A robot joint's housing ends in a rim that is cut at 14° to square; seen along the joint's axis, the rim runs from 143 to 152 mm across, and the edge of a plastic cap, about 149 to 156 mm across, hangs 2 mm above it. The cap is screwed to metal pillars and not to the rim, so this gap varies with their stack, and it has to be closed against dust and splashes to IP54 at 0 to 45 °C. Technicians take the cap off for service, the seal should then stay on the housing, and 600 are needed a year.

The gap is uneven, so I want something soft and deep, not an O-ring that needs a true groove. Closed-cell EPDM foam, 3 mm thick, is squeezed by 1 mm in the nominal 2 mm gap and can follow the pillars' stack both ways.

A rim cut at 14° is an ellipse in its own plane, longer by 1 / cos 14° = 1.031. The gasket is therefore 157.7 × 153 mm outside and 147.4 × 143 mm inside. It covers the rim from 143 to 152 mm and stands 0.5 mm past that, under the cap.

The cap's edge and the rim overlap by only 1.2 to 1.8 mm, so the gasket must be laid on carefully. It has an adhesive back and stays on the housing. A flat ring like this comes straight off a steel-rule die.

The model, in OpenSCAD:

```openscad
// Cap gasket 32.

$fn = 360;

barrel = 152;
chamber = 143;
rim_slope = 14;  // every cap sits on a rim that rises toward the port
gasket = 3;
eps = 0.01;

stretch = 1 / cos(rim_slope);

module ellipse(r) {
    scale([stretch, 1]) circle(r);
}

module cap_gasket() {
    difference() {
        linear_extrude(gasket) ellipse(barrel / 2 + 0.5);
        translate([0, 0, -eps]) linear_extrude(gasket + 2 * eps) ellipse(chamber / 2);
    }
}

cap_gasket();
```
